The shearing slide of a hydraulic ironworker swings on one fixed pin. A plain bearing is needed between the two.
- Slide: 66 mm thick, bored 135 mm. The bearing stays in it for good.
- Pin: hardened and ground, 119.94 mm.
- Grease comes from a single 5 mm hole in the pin's side, at the middle of the slide's thickness.
- Frame plates stand 2 mm from each face of the slide, so nothing may project further.
- Largest working load: about 770 kN across the pin, when a 120 x 12 angle is cut.
- Motion: 8.1 degrees to and fro, at less than one degree a second under load, up to 500 times a day.
- Scale and dust are always present. Greased every shift.
- Yearly need: 300.

High load and very slow swinging suit greased bronze. I turn the bush from cast CuAl10 tube, with seat and bore cut in one chucking so that they run true to each other.

It uses the slide's full 66 mm. The mean pressure is 770,000 / (120 x 66) = 97 N/mm², or 103 with the grease groove's 4 mm taken off. That is acceptable at less than one degree a second. A shorter bush would only raise it, and a longer one could gain only 2 mm at each end.

The outside is 135.1 mm, a 0.1 mm press fit, with a tapered lead-in at each end. Pressing closes the bore by about 0.09 mm, a little less than the press fit, so I turn it to 120.15 mm and expect about 120.06 in place. That leaves 0.12 mm of play on the diameter, a thousandth of the bore, which suits a greased bearing that swings slowly.

The pin has one grease hole and the slide turns only 8.1 degrees, so grease wouldn't spread round by itself. A groove all round the bore at mid-length carries it.

The part in CadQuery (millimetres):

```python
"""Pivot bush."""

import cadquery as cq

BUSH_CLOSING = 0.15  # a bush is bored so much larger, for its bore closes as it is pressed in
GAP_Y = 35
PIVOT_D = 120
PIVOT_BUSH_D = 135
SLIDE_Y = GAP_Y - 2

inside = PIVOT_D
outside = PIVOT_BUSH_D
length = 2 * SLIDE_Y

bore, d, half = inside + BUSH_CLOSING, outside + 0.1, length / 2
profile = [(bore, -half), (d - 2, -half), (d, 2 - half), (d, half - 2), (d - 2, half), (bore, half)]
bush = (
    cq.Workplane("XZ")
    .polyline([(diameter / 2, z) for diameter, z in profile])
    .close()
    .revolve(360, (0, 0, 0), (0, 1, 0))
)

groove = cq.Workplane("XY", origin=(0, 0, -2)).circle((inside + 3) / 2).extrude(4)

result = bush.cut(groove)
```
